A wing's pivot shaft is driven by this gear. Twenty a year.

Datum: the shaft's axis and the gear's inboard face, Z toward the wing; angles from straight down, wing upright.
- Pinion: 20 teeth, module 1, 20°, Z 0 to 6, 28 mm away at 18°. Ratio 1.8, backlash 0.1 mm. It needs no lubrication.
- The wing turns ±90°, with hard stops at ±94°. Two fixed 3 mm pins at ±115°, radius 11.75 mm, reach in from the wing side to Z 3.5.
- Shaft: 7.95 mm outside, with two opposed 3 mm slots, at 0° and 180°, open at its inboard end and full width to Z 6. A 5.6 mm liner runs inside.
- The gear passes 200 N from a circlip at Z 0 to a bearing's inner ring at Z 6.7, 10 mm outside; the outer ring's bore is 12.2 mm.
- Torque 0.8 N m, peak 1.4.

A ratio of 1.8 makes this a 36-tooth wheel of 18 mm pitch radius. The tooth force is 0.8 / 0.018 = 44 N, about 20 MPa in a 6 mm face and 35 MPa at the peak. Acetal carries that and runs dry. The blank is milled from both sides, then the teeth are hobbed on the finished bore, so they run true to it.

At the stop, the pinion meets teeth 18 + 94 = 112° from straight down. I cut the wheel off 8.5 mm above the axis, where teeth still reach 118°; the rest isn't needed.

Two lugs, 3.05 mm wide and 5.8 mm long, fit tight in the shaft's slots and end at 5.8 mm across, clear of the liner. Relieved corners let a 1.5 mm cutter form them. An 11 mm boss stands out to Z 6.7 and presses only on the bearing's inner ring. A groove 4 mm wide and 3 mm deep runs round the pins, and its ends make the stops.

CAD program (CadQuery, mm):

```python
"""Sector gear."""

import math
import cadquery as cq

WING_STOP = 94
BLOCK_X = 43
BLOCK_W = 22
BLOCK_IN = BLOCK_X - BLOCK_W / 2
FLANGE_T = 0.8
BEARING_IN = BLOCK_IN - FLANGE_T
MODULE, PRESSURE_ANGLE, BACKLASH = 1, 20, 0.1                               # the backlash is 0.3 deg at the wing
WHEEL_TEETH, PINION_TEETH = 36, 20
CENTRES = MODULE * (WHEEL_TEETH + PINION_TEETH) / 2
FIRST_TOOTH = 180 / WHEEL_TEETH - 90                                        # a gap points straight down
GEAR_X, GEAR_W = 24.5, 6
SECTOR_TOP, SECTOR_BOSS_D, SECTOR_MOUTH = 8.5, 11, 8.2                      # the boss bears on the inner ring
LUG_W, LUG_L, LUG_BORE, LUG_RELIEF, GEAR_FIT = 3, 5.8, 5.8, 1.5, 0.05       # two lugs, tight in the shaft's slots
STOP_R, STOP_ANGLE = 11.75, 115                                             # the pins' place, from straight down
STOP_PIN_D = 3
STOP_GROOVE_W, STOP_GROOVE_DEPTH = 4, 3
STOP_GROOVE_END = STOP_ANGLE - WING_STOP + math.degrees((STOP_GROOVE_W - STOP_PIN_D) / 2 / STOP_R)
RELIEF_D = 7.95
LEAD_IN = 0.4


def polar(radius, angle):
    return radius * math.cos(math.radians(angle)), radius * math.sin(math.radians(angle))


def toothed(teeth, first):
    """The outline of an involute gear, with a tooth at the angle first."""
    pitch = MODULE * teeth / 2
    base, tip, root = pitch * math.cos(math.radians(PRESSURE_ANGLE)), pitch + MODULE, pitch - 1.25 * MODULE
    involute = lambda r: math.sqrt((r / base) ** 2 - 1) - math.acos(base / r)
    half = lambda r: math.degrees((math.pi * MODULE - BACKLASH) / (4 * pitch) + involute(pitch) - involute(r))
    low = max(base + 0.01, root + 0.3 * MODULE)
    radii, foot = [low + (tip - low) * (k / 4) ** 1.5 for k in range(5)], half(low) + math.degrees(0.12 * MODULE / root)
    wheel = cq.Workplane("XY").moveTo(*polar(root, first - foot))
    for a in [first + k * 360 / teeth for k in range(teeth)]:
        rise, fall = [polar(r, a - half(r)) for r in radii], [polar(r, a + half(r)) for r in radii[::-1]]
        wheel = (
            wheel.lineTo(*rise[0])
            .spline(rise[1:], includeCurrent=True)
            .threePointArc(polar(tip, a), fall[0])
            .spline(fall[1:], includeCurrent=True)
            .lineTo(*polar(root, a + foot))
            .lineTo(*polar(root, a + 360 / teeth - foot))
        )
    return wheel.close()


def lug_flank():
    """Where the cutter's centre runs along a lug: its offset, and how far out it goes to clear the corner."""
    half, bore = (LUG_W + GEAR_FIT) / 2, (RELIEF_D - GEAR_FIT) / 2
    return half + LUG_RELIEF / 2, math.sqrt(bore ** 2 - half ** 2)


boss_top, (flank, corner) = BEARING_IN - GEAR_X, lug_flank()

gear = (
    toothed(WHEEL_TEETH, FIRST_TOOTH)
    .extrude(GEAR_W)
    .cut(cq.Workplane("XY", origin=(0, SECTOR_TOP, 0)).box(2 * CENTRES, CENTRES, GEAR_W, centered=(True, False, False)))
    .union(cq.Workplane("XY").circle(SECTOR_BOSS_D / 2).extrude(boss_top))
)

bore_depth = LUG_L + 0.1
bore = (
    cq.Workplane("XY")
    .circle((RELIEF_D - GEAR_FIT) / 2)
    .extrude(bore_depth)
    .cut(cq.Workplane("XY").rect(LUG_W + GEAR_FIT, 2 * RELIEF_D).extrude(bore_depth))
    .union(cq.Workplane("XY").circle(LUG_BORE / 2).extrude(bore_depth))
    .union(
        cq.Workplane("XY")
        .pushPoints([(-flank, 0), (flank, 0)])
        .slot2D(2 * corner + LUG_RELIEF, LUG_RELIEF, 90)
        .extrude(bore_depth)
    )
)

mouth = (                                                               # mouth and lead-in
    cq.Workplane("XZ", origin=(0, 0, LUG_L))
    .polyline([(0, -LEAD_IN), (LUG_BORE / 2, -LEAD_IN), (LUG_BORE / 2 + LEAD_IN, 0),
               (SECTOR_MOUTH / 2, 0), (SECTOR_MOUTH / 2, GEAR_W), (0, GEAR_W)])
    .close()
    .revolve(360, (0, 0), (0, 1))
)

outer, inner = STOP_R + STOP_GROOVE_W / 2, STOP_R - STOP_GROOVE_W / 2
right, left = STOP_GROOVE_END - 90, -STOP_GROOVE_END - 90
groove = (                                                              # the stop pins meet the ends of this groove
    cq.Workplane("XY", origin=(0, 0, GEAR_W))
    .moveTo(*polar(outer, right))
    .threePointArc((0, outer), polar(outer, left))
    .tangentArcPoint(polar(inner, left), relative=False)
    .threePointArc((0, inner), polar(inner, right))
    .tangentArcPoint(polar(outer, right), relative=False)
    .close()
    .extrude(-STOP_GROOVE_DEPTH)
)

result = gear.cut(bore).cut(mouth).cut(groove)
```
